- One weld-on threaded port for five places on a fire-fighting robot:
  - drains in the floors of two tanks, 3 mm mild steel;
  - an oil level switch in a tank's side, 3 mm mild steel;
  - a pressure sensor and a hose union on a stainless water pipe, 100 outside with a 4 mm wall.
- Everything that screws in has an M20 × 1.5 thread up to 14 long, and seals with a ring or washer up to 24 across on the port's outer face.
- Pressure: up to 16 bar in the water pipe, almost none in the tanks.
- It must locate itself in its hole for welding, on flat and on curved walls.
- 200 a year.

Five ports with the same thread are worth one part, even though the walls differ. Stainless 304 suits the water pipe and can also be welded to the mild steel tanks.

It is turned from bright bar and tapped right through. A spigot of 24.6 drops into a 25 mm hole and centres the socket. It is 4 mm long, as deep as the pipe's wall. A 35 mm shoulder stops it. On the 100 mm pipe the shoulder's rim stands about 3 mm off the curve, which the weld seam fills.

The head is 16 high, so a 14 mm thread ends inside it and the sealing face stays away from the weld. That face is flat from the thread out to 33, which is more than the 24 mm washer needs. At 16 bar the water pushes on a fitting with only 0.5 kN.

The part in CadQuery (millimetres):

```python
"""Pipe socket."""

import cadquery as cq

NECK_D = 20
SOCKET_D, SOCKET_L, SOCKET_HOLE, SOCKET_SPIGOT = 35, 16, 25, 4  # weld-on socket for an M20 x 1.5 thread
WELD_GAP = 0.4


def turned(profile):
    """A body of revolution about z, from (diameter, z) corners."""
    return (
        cq.Workplane("XZ")
        .polyline([(d / 2, z) for d, z in profile])
        .close()
        .revolve(360, (0, 0), (0, 1))
    )


thread = NECK_D
hole = SOCKET_HOLE
d = SOCKET_D

spigot = hole - WELD_GAP

result = turned([
    (thread, -SOCKET_SPIGOT),
    (spigot - 1, -SOCKET_SPIGOT),
    (spigot, 0.5 - SOCKET_SPIGOT),
    (spigot, 0),
    (d, 0),
    (d, SOCKET_L - 1),
    (d - 2, SOCKET_L),
    (thread, SOCKET_L),
])
```
